Motor arm of a folding drone, 100,000 a year. Millimetres: pivot axis z, arm along x, z 0 its underside.

- Post: 5.1 across at z −0.8, tapering 0.5° a side.
- Thrust face: 10.2 across, z 11.05. Rest: z 3.9, radius 4.7–6.6, opposite the motor.
- Two sprung 90° teeth (14 N), radius 2.75–3.6, tips z 4.8. Their line lies at −30° from x at the open stop, +87° folded. They must press the arm onto either stop.
- Body: stops meet the sides at y −0.25 and 10.25; slot z 3.6–11.4 within 19 of the pivot.
- Motor: axis (85.5, 5), face z 5.8, bell 18 from z 9.1 up, three M1.6 on a 9 circle, base 2 thick and cut away between them; anticlockwise, to be marked.
- Bottom cover: 1.4 screws at (30.5, 5), (71, 5), (87.4, −0.9), (87.4, 10.9), seats z 2.6.
- Three 1 mm wires, leaving the pivot at 165–230°.

Landing: 5 N upward at x 88.5.

The wires go in from below, so the arm is a channel open underneath, injection moulded in ABS with 1.1 mm walls. An open channel twists easily. A 0.9 mm zigzag rib from wall to wall braces it, and the wires lie beneath the rib.

The root thins to 7 mm to pass the body's slot. With 5 N on the leg its walls see about 16 MPa, which ABS stands. Beyond the slot the beam is 11.5 mm deep.

The hub is 6.6 mm long, with 0.15 mm of play on the post. Two ribs and a low bridge tie it to the ring, and the wires leave over the bridge. The grooves for the teeth lie at −35° and +92°, 5° past each stop, so the teeth rest on a flank and keep pushing the arm home.

The 20 mm pod has a pocket round the motor's base; the bell turns 0.3 mm above its rim. The floor for the motor's screws is 1.2 mm thick, and 1.1 mm where the beam's channel runs in under it. One raised bar marks the anticlockwise hand.

The model, in build123d:

```python
"""Front right arm."""

import math
from functools import cache
from build123d import *

WALL = 1.2
DRAFT = 1.0  # walls, degrees
PIN_DRAFT = 0.5  # posts, ribs and cored holes, degrees
SMALL_SCREW, LARGE_SCREW = 1.4, 1.7  # thread-forming screws
PILOT = {SMALL_SCREW: 1.1, LARGE_SCREW: 1.35}
ARM_WIDTH, ARM_HEIGHT, ARM_WALL, ARM_EDGE = 10.5, 11, 1.1, 1.3
ARM_OFFSET = 5  # the arm's middle line passes beside its pivot, so that it folds flat along the body
NECK_ANGLE, ROOT_R = 27, 6
ROOT_Z, HUB_Z, HUB_D = 4, 4.4, 7.2  # underside of the thin root, and of the hub within it
CREST_RISE, CREST_RAMP, CREST_X = 0.5, 2, (26, 15.5)  # a front beam's top steps up along a slanting crease: its height, its run, its near and far end
WIRE_EXIT, BRIDGE_Z, HUB_TIES = (165, 230), 5.4, (-124, -65)  # the wires leave the ring over a bridge, on the side that stays inside the body
TRUSS_RIB, TRUSS_PITCH, TRUSS_Z = 0.9, 8, (6.5, 3.9)  # zigzag ribs; their lower edge in the root and in the beam
HUB_RIB_REACH = 14  # at the least: past the neck, where the beam's wall is straight
MARK_BAR, MARK_PITCH, MARK_HEIGHT = (0.8, 3), 1.8, 0.2
POD_D, POD_HEIGHT, MOTOR_Z = 20, 8.8, 5.8
COVER_BOSS_Z = 2.6
LEG_SCREW_R, LEG_SCREW_ANGLE, COVER_RESTS = 6.2, 72, (-130, -20, 20, 130)  # in the pod
ARMS = {
    "front": dict(pivot=(20.5, -28), z=31, heading=-30, fold=117, hand=-1, length=85.5, step=(20.5, 25.5)),
    "rear": dict(pivot=(21, 30), z=10, heading=30, fold=-114, hand=1, length=80.5, step=(23, 29.5)),
}
FRONT = ARMS["front"]
POST_D = 5.1
POST_PLAY = 0.15
SEAT_Z = -0.8
TOOTH_HEIGHT = 0.75
TOOTH_TIP = 0.4
DETENT_LEAD = 5  # degrees that each groove lies past its stop: the tooth stays on the flank and presses the arm home
BELL_D = 18
BASE_THICK = 2
MOTOR_SCREW, MOTOR_SCREW_R = 1.6, 4.5  # three M1.6 on a 9 mm circle


def polar(r, angle):
    return r * math.cos(math.radians(angle)), r * math.sin(math.radians(angle))


def turned(x, y, angle, about=(0, 0)):
    c, s = polar(1, angle)
    return about[0] + x * c - y * s, about[1] + x * s + y * c


def rect(x0, x1, y0, y1, r=0):
    return [(x0, y0, r), (x1, y0, r), (x1, y1, r), (x0, y1, r)]


def outline(corners, z=0, inset=0):
    """A closed outline of lines and arcs through corners (x, y, radius), drawn inset inside them."""
    points = [Vector(c[0], c[1], z) for c in corners]
    way = math.copysign(1, sum(a.cross(b).Z for a, b in zip(points, points[1:] + points[:1])))
    ends = []
    for k, (p, corner) in enumerate(zip(points, corners)):
        a, b = (p - points[k - 1]).normalized(), (points[(k + 1) % len(points)] - p).normalized()
        bend = math.atan2(a.cross(b).Z, a.dot(b))
        p += Vector(-a.Y - b.Y, a.X + b.X) * (way * inset / (1 + a.dot(b)))
        r = max(corner[2] - inset * math.copysign(1, bend * way), 0.1) if len(corner) > 2 and corner[2] else 0
        run = r * math.tan(abs(bend) / 2)
        ends.append((p - a * run, p + b * run, a))
    edges = []
    for (start, end, heading), following in zip(ends, ends[1:] + ends[:1]):
        if start != end:
            edges.append(Edge.make_tangent_arc(start, heading, end))
        edges.append(Edge.make_line(end, following[0]))
    return Wire(edges)


def prism(corners, z0, z1, draft=DRAFT, inset=0, plane=Plane.XY):
    """The outline at z0, drawn out to z1 and narrowing that way by the draft."""
    if not draft:
        return Solid.extrude(plane * Face(outline(corners, z0, inset)), plane.z_dir * (z1 - z0))
    lean = math.tan(math.radians(draft)) * abs(z1 - z0)
    return Solid.make_loft([plane * outline(corners, z0, inset), plane * outline(corners, z1, inset + lean)], ruled=True)


def peg(d, z0, z1, at=(0, 0), draft=PIN_DRAFT, plane=Plane.XY):
    """A post or core pin, d across at z0 and narrowing toward z1 by the draft."""
    base = Plane(plane.from_local_coords((*at, z0)), x_dir=plane.x_dir, z_dir=plane.z_dir * math.copysign(1, z1 - z0))
    if not draft:
        return Solid.make_cylinder(d / 2, abs(z1 - z0), base)
    return Solid.make_cone(d / 2, d / 2 - math.tan(math.radians(draft)) * abs(z1 - z0), abs(z1 - z0), base)


def spun(corners, axis=Axis.Z, plane=Plane.XZ):
    """A half section (radius, height), turned about the axis."""
    return Solid.revolve(plane * Face(outline(corners)), 360, axis)


def rib(a, b, thick):
    """The plan of a straight rib from a to b."""
    return [turned(x, y, math.degrees(math.atan2(b[1] - a[1], b[0] - a[0])), a) for x, y, _ in rect(0, math.dist(a, b), -thick / 2, thick / 2)]


def hand_marks(count, x, y, z0, z1):
    (width, length) = MARK_BAR
    return [prism(rect(x + k * MARK_PITCH, x + k * MARK_PITCH + width, y - length / 2, y + length / 2), z0, z1, 0) for k in range(count)]


def arm_plan(arm):
    """An arm seen from above: the ring, the slanting neck and the straight beam."""
    near, far, (c, s) = ARM_OFFSET - ARM_WIDTH / 2, ARM_OFFSET + ARM_WIDTH / 2, polar(1, NECK_ANGLE)
    ring = [(*turned(-ROOT_R, v, NECK_ANGLE), ROOT_R - 0.1) for v in (ROOT_R, -ROOT_R)]
    return [*ring, ((near * c + ROOT_R) / s, near, 4), (arm["length"], near), (arm["length"], far), ((far * c - ROOT_R) / s, far, 4)]


def under_arm(arm, rise=0):
    """All that lies below an arm's stepped underside."""
    a, b = arm["step"]
    return prism([(-30, -60), (130, -60), (130, rise), (b, rise), (a, ROOT_Z + rise), (-30, ROOT_Z + rise)], -40, 40, 0, plane=Plane.XZ)


def bell_room(arm, inset=0):
    """The beam's top falls away round the motor's bell."""
    r, z = BELL_D / 2 + 0.7 + 1.2 * inset, POD_HEIGHT - 0.4 * inset
    return spun([(0, MOTOR_Z - inset), (r, MOTOR_Z - inset), (r + 0.1, z), (r + 4, z + 4), (0, z + 4)]).translate((arm["length"], ARM_OFFSET, 0))


def over_root(inset=0):
    """All that lies above a front arm's top, which is lower at the root."""
    heading = math.degrees(math.atan2(CREST_X[0] - CREST_X[1], ARM_WIDTH))
    z, crease = ARM_HEIGHT - inset, Plane((sum(CREST_X) / 2, ARM_OFFSET, 0), x_dir=(*polar(1, heading), 0), z_dir=(*polar(1, heading - 90), 0))
    return prism([(-40, z), (0, z), (2 * CREST_RAMP, z + 2 * CREST_RISE), (-40, z + 2 * CREST_RISE)], -40, 40, 0, plane=crease)


@cache
def arm_body(arm_name, inset=0):
    """An arm's outside, or with inset its channel."""
    arm = ARMS[arm_name]
    with BuildPart() as body:
        add(prism(arm_plan(arm), -inset, ARM_HEIGHT + CREST_RISE * (arm is FRONT) - inset, inset=inset))
        if arm is FRONT:
            add(over_root(inset), mode=Mode.SUBTRACT)
        rim = [e for face in body.faces() if face.normal_at().Z < 0.5 for e in face.edges()]
        fillet([e for e in body.edges() if e in rim and e.bounding_box().min.Z > ROOT_Z and e.center().X < arm["length"] - 2], max(ARM_EDGE - inset, 0.5))
        add(bell_room(arm, inset), mode=Mode.SUBTRACT)
        if not inset:
            pod = peg(POD_D, 0, POD_HEIGHT, (arm["length"], ARM_OFFSET), DRAFT)
            add(pod.fillet(0.4, pod.edges().group_by(Axis.Z)[-1]))
            add(under_arm(arm), mode=Mode.SUBTRACT)
    return body.solid()


def post_across(z):
    """A pivot post's diameter at a height of its arm."""
    return POST_D - 2 * (z - SEAT_Z) * math.tan(math.radians(PIN_DRAFT))


def beam_screws(arm):
    return [(arm["step"][1] + 5, 0), (arm["length"] - POD_D / 2 - 4.5, 0)]


def leg_screws(arm):
    """Two more screws flank a front leg, so that a knock on its foot passes straight into the pod."""
    return [turned(LEG_SCREW_R, 0, way * LEG_SCREW_ANGLE, (arm["length"], 0)) for way in (1, -1)] if arm is FRONT else []


def cover_screws(arm):
    return beam_screws(arm) + leg_screws(arm)


def motor_screws():
    return [polar(MOTOR_SCREW_R, 120 * k) for k in range(3)]


def sector(r0, r1, angles, z0, z1, draft):
    """Part of a ring, narrowing toward z1 by the draft."""
    fan = prism([(0, 0), *[polar(2 * r1, a) for a in (angles[0], sum(angles) / 2, angles[1])]], z0, z1, draft)
    return (peg(2 * r1, z0, z1, draft=draft).cut(peg(2 * r0, z0, z1, draft=-draft)) & fan).solid()


def wire_exit(arm):
    """Over the bridge the wires' groove is open: upward on a rear arm, whose ring shows, and outward too on a front arm."""
    return sector(HUB_D / 2, 9 if arm is FRONT else ROOT_R - ARM_WALL, WIRE_EXIT, BRIDGE_Z, ARM_HEIGHT + 1, -PIN_DRAFT)


def truss(arm):
    """The corners of the zigzag rib, from wall to wall; a cover screw's boss stands in the middle of a run."""
    (first, _), (last, _) = beam_screws(arm)
    runs = round((last - first) / TRUSS_PITCH)
    reach = ARM_WIDTH / 2 - ARM_WALL / 2 - 0.2
    return [(first + (k - 2.5) * (last - first) / runs, ARM_OFFSET - reach * (-1) ** k) for k in range(runs + 4)]


@cache
def arm_piece(name):
    """An arm whose beam passes on the +y side of its pivot: a channel that is open below, and braced against twisting."""
    arm = ARMS[name]
    pod, floor, half = (arm["length"], ARM_OFFSET), MOTOR_Z - WALL, ARM_WIDTH / 2 - ARM_WALL - 0.02
    with BuildPart() as piece:
        add(arm_body(name))
        add(arm_body(name, ARM_WALL), mode=Mode.SUBTRACT)

        # the zigzag rib starts at the hub's rib, which runs on into the beam's wall; the wires lie between it and the cover
        (a, b), corners = arm["step"], truss(arm)
        wire_way = prism([(-30, 0), (130, 0), (130, TRUSS_Z[1]), (b + 2.5, TRUSS_Z[1]), (a + 0.5, TRUSS_Z[0]), (-30, TRUSS_Z[0])], -40, 40, 0, plane=Plane.XZ)
        for start, end in zip(corners, corners[1:]):
            add(prism(rib(start, end, TRUSS_RIB), TRUSS_Z[1] - 1, ARM_HEIGHT + 1, -PIN_DRAFT).cut(wire_way) & arm_body(name, 0.3))
        rib_end = (max(corners[0][0], HUB_RIB_REACH), corners[0][1])
        add(prism(rib((HUB_D / 2 - 0.5, 0), rib_end, ARM_WALL), ROOT_Z + ARM_WALL + 0.1, ARM_HEIGHT - 0.5, -PIN_DRAFT) & arm_body(name, 0.3))

        # pod: the motor's pocket above its floor, the screws' room below, and the wires' way
        add(peg(POD_D - 2 * WALL, POD_HEIGHT + 0.1, MOTOR_Z, pod, DRAFT), mode=Mode.SUBTRACT)
        add(peg(POD_D - 2 * WALL, -1, floor, pod, DRAFT), mode=Mode.SUBTRACT)
        add(prism(rect(pod[0] - 14, pod[0] - 5, ARM_OFFSET - half, ARM_OFFSET + half), -ARM_WALL, floor), mode=Mode.SUBTRACT)
        add([prism([turned(x, y, a, pod) for x, y, _ in rect(7.2, 9.2, -0.45, 0.45)], ARM_WALL, floor + 0.3, -DRAFT) for a in COVER_RESTS])  # the cover's rests
        add([peg(MOTOR_SCREW + 0.2, floor, MOTOR_Z, turned(*at, 0, pod), 0) for at in motor_screws()], mode=Mode.SUBTRACT)
        add([peg(4.6, floor, MOTOR_Z, pod, 0), prism(rect(pod[0] - 8.2, pod[0] - 4.6, ARM_OFFSET - 1.9, ARM_OFFSET + 1.9, 0.6), floor - 0.1, MOTOR_Z + 0.1, 0)], mode=Mode.SUBTRACT)

        # ring: a hub, tied to the wall by two ribs and by the bridge under the wires
        add(peg(HUB_D, HUB_Z, ARM_HEIGHT - 0.5, draft=-PIN_DRAFT))
        add([prism(rib(polar(HUB_D / 2 - 0.5, a), polar(ROOT_R - 0.6, a), ARM_WALL), HUB_Z, ARM_HEIGHT - 0.7, -PIN_DRAFT) for a in HUB_TIES])
        add(sector(HUB_D / 2 - 0.5, ROOT_R - 0.6, (WIRE_EXIT[0] + 1, WIRE_EXIT[1] - 1), HUB_Z, BRIDGE_Z + 0.5, 0))
        add(wire_exit(arm), mode=Mode.SUBTRACT)
        add(peg(post_across(HUB_Z) + POST_PLAY, HUB_Z - 0.1, ARM_HEIGHT + 0.1, draft=PIN_DRAFT), mode=Mode.SUBTRACT)
        add(peg(POST_D + 0.8, HUB_Z - 0.1, HUB_Z + 0.4, draft=45), mode=Mode.SUBTRACT)
        past = math.copysign(DETENT_LEAD, arm["fold"])
        for heading in (arm["heading"] - past, arm["heading"] + arm["fold"] + past):  # detent grooves, open and folded
            add(tooth(-HUB_D / 2 - 0.3, HUB_D / 2 + 0.3, HUB_Z - 0.05, 0.1).rotate(Axis.Z, -arm["hand"] * heading), mode=Mode.SUBTRACT)

        for x, y in beam_screws(arm):
            add(peg(3.1, COVER_BOSS_Z, ARM_HEIGHT - 0.5, (x, ARM_OFFSET + y), -PIN_DRAFT))
        for x, y in leg_screws(arm):  # these bosses rise into the gaps of the motor's base
            add([peg(3.1, COVER_BOSS_Z, floor + 0.3, (x, ARM_OFFSET + y), -PIN_DRAFT), peg(3.1, MOTOR_Z - 0.3, MOTOR_Z + BASE_THICK, (x, ARM_OFFSET + y))])
        add([peg(PILOT[SMALL_SCREW], COVER_BOSS_Z, ARM_HEIGHT - 2, (x, ARM_OFFSET + y), 0) for x, y in cover_screws(arm)], mode=Mode.SUBTRACT)
    return piece.part


def tooth(x0, x1, z, more=0):
    """The detent's 90 degree ridge along x, standing on z."""
    foot, tip = TOOTH_TIP / 2 + TOOTH_HEIGHT, TOOTH_TIP / 2 - more
    return prism([(-foot, z), (foot, z), (tip, z + TOOTH_HEIGHT + more), (-tip, z + TOOTH_HEIGHT + more)], x0, x1, 0, plane=Plane.YZ)


name = "front"
clockwise = False

top = ARM_HEIGHT + CREST_RISE * (name == "front")
with BuildPart() as arm:
    add(arm_piece(name))
    add(hand_marks(1 + clockwise, ARMS[name]["length"] - POD_D, ARM_OFFSET, top - 0.2, top + MARK_HEIGHT))
    if clockwise:
        mirror(about=Plane.XZ, mode=Mode.REPLACE)

result = arm.part
```
